This shaft takes torque from a reduction belt's wheel, turns a belt pulley with it, and passes the rest on to a link shaft that drives a second rail. From the pulley's middle, two ball bearings of 12 mm bore have their outer faces 30 mm to each side, the wheel's hub lies from 43 to 68.3 mm on one side under a cover whose inside is at 96 mm, and on the other side a 12 mm clamp coupling starts at 55 mm, with the link shaft's end at 72 mm. Pulley and wheel have 12 mm bores with keyways for 4 mm keys, the peak torque is 5.7 N m in both directions at up to 1,000 rpm, and 300 shafts are needed a year.

Reversing torque on two hubs calls for keys, and the bores fix the diameter at 12 mm. C45 bar, turned, keyed and ground, is enough for the torque: on the 9.5 mm circle left beneath a keyway, 5.7 N m gives 16 × 5,700 / (π × 9.5³) = 34 MPa in shear.

The shaft is 140 mm long, 70 to each side. That fills the wheel's hub at one end, puts 15 mm into the coupling at the other, and leaves 2 mm to the link shaft.

Only the middle 60 mm is ground to 12.005 mm, for a light press in the bearings. The ends are 11.98 mm, so bearings, wheel and coupling slip over them. Circlip grooves of 11.5 mm start right at the bearings' outer faces and locate the shaft both ways.

Two keyways, 20 mm long and 2.5 mm deep, lie in one line, so both are cut in one clamping. The coupling end has none, because the coupling holds by friction.

The part in CadQuery (millimetres):

```python
"""Through shaft."""

import cadquery as cq

LEAD_IN = 0.5

BLOCK_W = 69
BEARING_FLANGE_T = 1.5
RECESS_DEEP = 6
BEARING_OUT = BLOCK_W / 2 - RECESS_DEEP + BEARING_FLANGE_T
SHAFT_D, SEAT_D, STUB_D = 12, 12.005, 11.98
SHAFT_LONG = 70
CLIP_D, CLIP_SLOT = 11.5, 1.1  # DIN 471 12 x 1
KEY_W = 4
KEY_L = 20
KEY_DEEP = 2.5
STUB_KEY_Z = 54

shaft = (
    cq.Workplane("XY")
    .circle(STUB_D / 2)
    .extrude(SHAFT_LONG, both=True)
    .edges("%CIRCLE")
    .chamfer(LEAD_IN)
)
seat = cq.Workplane("XY").circle(SEAT_D / 2).extrude(BEARING_OUT, both=True)  # k5
shaft = shaft.union(seat)

for z in (-BEARING_OUT - CLIP_SLOT, BEARING_OUT):
    groove = (
        cq.Workplane("XY", origin=(0, 0, z))
        .circle(SHAFT_D)
        .circle(CLIP_D / 2)
        .extrude(CLIP_SLOT)
    )
    shaft = shaft.cut(groove)

keyways = (
    cq.Workplane("YZ", origin=(SHAFT_D / 2 - KEY_DEEP, 0, 0))
    .pushPoints([(0, 0), (0, STUB_KEY_Z)])
    .slot2D(KEY_L, KEY_W, 90)
    .extrude(KEY_W)
)

result = shaft.cut(keyways)
```
